Fixed, ground 2 mm steel pins carry the gears of a small servo, and their ends need firm seats in a housing of glass-filled nylon, with up to 85 N sideways at the worst one. One seat is a blind hole 1.1 mm deep in the deck, with a gear starting 0.25 mm above the surface; two are holes 1.2 mm deep in round bosses 5.3 mm across in the cover, with the nearest gear 0.3 mm from the boss's face. Gears may touch the seats endways as they turn in grease, and at three in each servo the need is 150,000 a year.

Pressed straight into the nylon, the pin would bear on it with 85 / (2 × 1.2) = 35 MPa. A ring 3.5 mm across and 1.3 mm long brings that down to about 20 MPa and still leaves 0.9 mm of wall in the boss.

The length is chosen so that one part serves all three places. It stands 0.2 mm out of the deck and 0.1 mm out of the bosses, so a gear that drifts endways against it runs on brass and not on nylon.

The bore is 2.01 mm, snug on a ground pin yet free enough to assemble by hand. Brass C360 turns quickly from rod. The holes for the ring are moulded 3.47 mm across, 0.03 mm under its outside, and a knurl on the outside bites into the plastic besides. The model leaves the knurl out, so the drawing must call for it. All edges are broken by 0.15 mm, so the ring enters its hole and the pin enters the ring without shaving.

The model, in OpenSCAD:

```openscad
// Pin bush.

$fn = 96;

bush_d = 3.5;
bush_length = 1.3;
pin_seat_d = 2.01;
lead_in = 0.3;

// Section of a plain turned ring with its four edges broken.
module ring(bore, d, length, edge) {
    r0 = bore / 2;
    r1 = d / 2;
    polygon([
        [r0 + edge, 0],
        [r1 - edge, 0],
        [r1, edge],
        [r1, length - edge],
        [r1 - edge, length],
        [r0 + edge, length],
        [r0, length - edge],
        [r0, edge]
    ]);
}

rotate_extrude()
    ring(pin_seat_d, bush_d, bush_length, lead_in / 2);
```
